This is the length of a drone's fuselage just behind the wing, from y 624 to y 860 mm aft of the firewall. The skin must run smoothly from a half width of 62 mm, z 183 to 307, to a half width of 40 mm, z 190 to 290. It is widest at z 238.

The shell ahead is open, with its inside 1.6 mm under the skin. The shell behind plugs 8 mm into yours, and its plug lies 1.7 mm under the skin.

Two lift arms, 20 mm tubes, leave the sides at y 745, z 208, rising 2° outward. Inside, a bracket takes the last 26 mm of each tube, and ends in flat faces, square to the arms, 42 mm either side of the centre. Outside, each arm has a 42 mm flange with two M3 screws, 16.5 mm fore and aft of the tube, that reach through to the bracket. Each arm brings 44 N of thrust at 347 mm from the bracket.

Two servos, each 54 x 20 mm, stand side by side at y 674, x ±26, and must go in and out from above. Five shells a year, used outdoors in dry weather.

Arm seats, a hatch and a changing outline in one thin shell point to powder printing, so this is PA12, sanded and painted. The wall is 1.6 mm. The next shell's plug is straight and this shell tapers, so the gap round the plug grows from 0.2 mm at the rear edge to 0.7 mm at its tip, and filled epoxy takes it up. An 8 mm spigot at the front enters the shell ahead and is glued there. It is straight too, and the deck ahead rises faster, so the gap at its tip is 0.9 mm at the sides and 1.8 mm under the deck, which the filled epoxy must also fill.

At each arm the skin is too thin and too curved to clamp on. I add a 44 mm round pad that fills the space from the bracket's face to a flat seat 10 mm outside it, square to the 2° arm. The flange then pulls through solid nylon onto the bracket, and the 15 N·m from the rotor goes there and not into the thin wall. The tube's hole is 20.3 mm.

The servos together are 72 mm wide and 54 mm long, so the deck opening is 76 x 58 mm. A ledge round it carries a flush lid, with a boss at each end for a small tapping screw.

CAD program (CadQuery, mm):

```python
"""Front boom shell."""

import math
import cadquery as cq

GLUE = 0.05  # glue line
M3_CLEAR = 3.4
SMALL_PILOT = 1.6
FUSELAGE = [
    (6, 55, 174, 276, 10, 9), (60, 61, 171, 285, 7, 4.5), (130, 67, 170, 294, 6, 3.4), (190, 71, 170, 303, 6, 3.3),
    (240, 74, 170, 316, 6, 3.5), (280, 75, 170, 331, 6, 3.8), (316, 76, 170, 347, 6, 4), (380, 75, 173, 350, 6, 4.4),
    (474, 72, 180, 346, 6, 4.4), (560, 67, 182, 330, 6, 4), (624, 62, 183, 307, 6, 3.5), (745, 51, 184, 298, 6, 3),
    (800, 45, 187, 294, 5.5, 3), (960, 34, 196, 283, 4.5, 3), (1120, 25, 205, 274, 4, 3), (1330, 13, 214, 268, 3.5, 3)]
WIDEST_Z = 238
WALL = 1.6
CABIN_END = 624
BOOM_JOINT = 860
SPIGOT, SPIGOT_PLAY = 8, 0.1
SERVO_HATCH = (635, 713, 42)
HATCH_SCREW_IN = 5
REAR_ARM_Y = 745
ARM_Z = 208
ARM_RISE = 2
REAR_YOKE = 42
ARM_D = 20
ARM_PAD = 10
COLLAR_D = 42
COLLAR_SCREW = 16.5


def station(y):
    """The fuselage's sizes at y, on curves through its rows that never overshoot them."""
    k = min(max(sum(row[0] <= y for row in FUSELAGE) - 1, 0), len(FUSELAGE) - 2)

    def slope(i, column):
        pairs = [(FUSELAGE[j], FUSELAGE[j + 1]) for j in (max(i - 1, 0), min(i, len(FUSELAGE) - 2))]
        p, q = ((b[column] - a[column]) / (b[0] - a[0]) for a, b in pairs)
        return 2 * p * q / (p + q) if p * q > 0 else 0

    a, b = FUSELAGE[k], FUSELAGE[k + 1]
    h = b[0] - a[0]
    t = (y - a[0]) / h
    return [(1 + 2 * t) * (1 - t) ** 2 * a[c] + t * (1 - t) ** 2 * h * slope(k, c) + t * t * (3 - 2 * t) * b[c] + t * t * (t - 1) * h * slope(k + 1, c) for c in range(1, 6)]


def hoop(y, depth, sizes=None):
    """The fuselage's outline at y, depth under its skin."""
    half, belly, deck, below, above = sizes or station(y)
    edges = []
    for way, high, power in ((1, deck - WIDEST_Z, above), (-1, WIDEST_Z - belly, below)):
        turns = [(math.cos(k * math.pi / 24), math.sin(k * math.pi / 24)) for k in range(25)]
        unit = [(c / (r := (abs(c) ** power + abs(s) ** power) ** (1 / power)), s / r) for c, s in turns]
        points = [cq.Vector(way * (half - depth) * c, y, WIDEST_Z + way * (high - depth) * s) for c, s in unit]
        rise = cq.Vector(0, 0, way * (high - depth) * math.pi / 24)
        edges.append(cq.Edge.makeSpline(points, tangents=[rise, rise * -1], parameters=list(range(25)), scale=False))
    return cq.Wire.assembleEdges(edges)


def hull(y0, y1, depth=0):
    steps = max(round((y1 - y0) / 16), 3)
    return cq.Workplane(obj=cq.Solid.makeLoft([hoop(y0 + (y1 - y0) * k / steps, depth) for k in range(steps + 1)]))


def plug(y0, y1, depth):
    """The largest straight plug that lies depth under the skin all the way from y0 to y1."""
    sizes = [pick(a, b) for pick, a, b in zip((min, max, min, min, min), station(y0), station(y1))]
    return cq.Workplane(obj=cq.Solid.extrudeLinear(hoop(y0, depth, sizes), [], cq.Vector(0, y1 - y0, 0)))


def on_skin(y):
    """On the centreline of the deck, facing out."""
    before, z, after = (station(y + step)[2] for step in (-1, 0, 1))
    return cq.Workplane(cq.Plane(origin=(0, y, z), xDir=(1, 0, 0), normal=(0, before - after, 2)))


def along_arm(y, distance):
    """Square to the left arm, at a distance from the yoke's middle; x runs aft."""
    rise = math.radians(ARM_RISE)
    root = cq.Plane(origin=(0, y, ARM_Z), xDir=(0, 1, 0), normal=(math.cos(rise), 0, math.sin(rise)))
    return cq.Workplane(root).workplane(offset=distance)


def arm_pads(y, half, start):
    pad = along_arm(y, half + start).circle(COLLAR_D / 2 + 1).extrude(ARM_PAD - start)
    return pad.mirror("YZ", union=True)


def arm_holes(y, half):
    collar = along_arm(y, half + ARM_PAD).circle((COLLAR_D + 0.6) / 2).extrude(5)
    holes = (
        along_arm(y, half - 1)
        .circle((ARM_D + 0.3) / 2)
        .pushPoints([(COLLAR_SCREW, 0), (-COLLAR_SCREW, 0)])
        .circle(M3_CLEAR / 2)
        .extrude(ARM_PAD + 2)
    )
    return collar.union(holes).mirror("YZ", union=True)


def hatch_outline(hatch, grow):
    y0, y1, half = hatch
    return (
        cq.Workplane("XY", origin=(0, (y0 + y1) / 2, WIDEST_Z + 20))
        .rect(2 * (half + grow), y1 - y0 + 2 * grow)
        .extrude(100)
        .edges("|Z")
        .fillet(7 + grow)
    )


def hatch_screws(hatch):
    y0, y1, _ = hatch
    return [on_skin(y) for y in (y0 + HATCH_SCREW_IN, y1 - HATCH_SCREW_IN)]


def hatch_ledge(hatch):
    """What is kept of the room to carry a hatch: a ledge, and a boss for each screw."""
    y0, y1, _ = hatch
    ledge = hatch_outline(hatch, 2).cut(hull(y0 - 6, y1 + 6, 2 * WALL))
    for place in hatch_screws(hatch):
        ledge = ledge.union(place.workplane(offset=-0.5).circle(3.5).extrude(-7))
    return ledge


def hatch_cuts(hatch):
    y0, y1, half = hatch
    recess = hatch_outline(hatch, 0.3).cut(hull(y0 - 5, y1 + 5, WALL + GLUE))
    opening = hatch_outline((y0 + 10, y1 - 10, half - 4), 0)
    pilots = [place.workplane(offset=1).circle((SMALL_PILOT + 0.1) / 2).extrude(-10) for place in hatch_screws(hatch)]
    return [recess, opening, *pilots]


def length_of_shell(y0, y1, outside=(), inside=()):
    """A length of fuselage with a spigot at its front; outside are pads added to its skin, inside are kept of its room."""
    room = hull(y0 + 2, y1 + 1, WALL)
    for kept in inside:
        room = room.cut(kept)
    shell = hull(y0, y1)
    for pad in (plug(y0 - SPIGOT, y0 + 1, WALL + SPIGOT_PLAY), *outside):
        shell = shell.union(pad)
    return shell.cut(room).cut(plug(y0 - SPIGOT - 1, y0 + 3, 2 * WALL + SPIGOT_PLAY + 0.2))


def make_front_boom_shell():
    shell = length_of_shell(
        CABIN_END,
        BOOM_JOINT,
        [arm_pads(REAR_ARM_Y, REAR_YOKE, -14)],
        [arm_pads(REAR_ARM_Y, REAR_YOKE, GLUE), hatch_ledge(SERVO_HATCH)],
    )
    for cut in (arm_holes(REAR_ARM_Y, REAR_YOKE), *hatch_cuts(SERVO_HATCH)):
        shell = shell.cut(cut)
    return shell


result = make_front_boom_shell()
```
